Our disconnector needs a place for the cabinet's earth cable: an M10 bolt with a 20 mm washer, on a part that bonds to the steel frame without any plastic in the joint.

The seat is the flat outer face of the upper left foot. Two M6 tie rods stand 9 mm out of it, 16 mm apart front to back, their midpoint 30 mm off the panel. They are screwed into the steel side plate that the foot lies against. A spring washer (11.8 mm across, 1.6 mm thick) and a 5.2 mm nut still have to go on each rod, and the rod must reach the nut's outer face.

An M10 panel bolt sits level with the rods, 14 mm out from the foot's face. A fitter must reach it with an open spanner. You have 60 mm of room outward from the foot. The switch hangs in dry cabinet air, and we build 5,000 a year.

The tie nuts already clamp steel to steel, so the bracket goes under them. The rods leave 9 − 1.6 − 5.2 = 2.2 mm for it, which sets the sheet at 2 mm. DC01 bends well, and at this volume a progressive die pierces, trims and bends it. Zinc keeps the contact faces from rusting.

It is an angle 29 mm wide. The two spring washers span 16 + 11.8 = 27.8 mm, so both sit fully on metal.

The upright leg drops the shelf 33 mm below the rods. That keeps the earth bolt away from the tie nuts and from the spanner on the panel bolt. The shelf reaches 31 mm out, with an 11 mm hole 17.5 mm from the foot's face. The 20 mm washer then lies flat, 3.5 mm clear of the bend. The inside bend radius is one thickness, 2 mm, and the leg's top corners are rounded.

CAD program (build123d, mm):

```python
"""Earth bracket.

x runs outward from the foot's face, y forward from the rods' midpoint, 30 mm off the panel,
and z up from the shelf's underside, 33 mm below the rods.
"""

from build123d import *

BASE_F = 30
TIE_F = (22, 38)
M6_HOLE = 6.6
EARTH_T, EARTH_W, EARTH_CORNER, EARTH_TOP, EARTH_DROP = 2, 29, 4, 10, 33
EARTH_REACH, EARTH_BOLT, M10_HOLE = 31, 17.5, 11


def outline(corners, holes=()):
    """A flat shape from its rounded corners and its holes (u, v, diameter)."""
    with BuildSketch() as flat:
        Polygon(*[c[:2] for c in corners], align=None)
        for u, v, r in corners:
            if r:
                fillet(flat.vertices().sort_by_distance((u, v, 0))[0], r)
        for u, v, d in holes:
            with Locations((u, v)):
                Circle(d / 2, mode=Mode.SUBTRACT)
    return flat.sketch


def angle(reach, leg, t):
    """Section of a strip bent square with an inside radius of one thickness."""
    return outline([(0, 0, 2 * t), (reach, 0, 0), (reach, t, 0), (t, t, t), (t, leg, 0), (0, leg, 0)])


section = angle(EARTH_REACH, EARTH_DROP + EARTH_TOP, EARTH_T)
with BuildPart() as bracket:
    extrude(Plane.XZ * section, EARTH_W / 2, both=True)
    fillet(bracket.edges().filter_by(Axis.X).group_by(Axis.Z)[-1], EARTH_CORNER)
    with Locations((EARTH_BOLT, 0)):
        Hole(M10_HOLE / 2)
    with Locations(*[Plane.YZ * Pos(f - BASE_F, EARTH_DROP) for f in TIE_F]):
        Hole(M6_HOLE / 2)

result = bracket.part
```
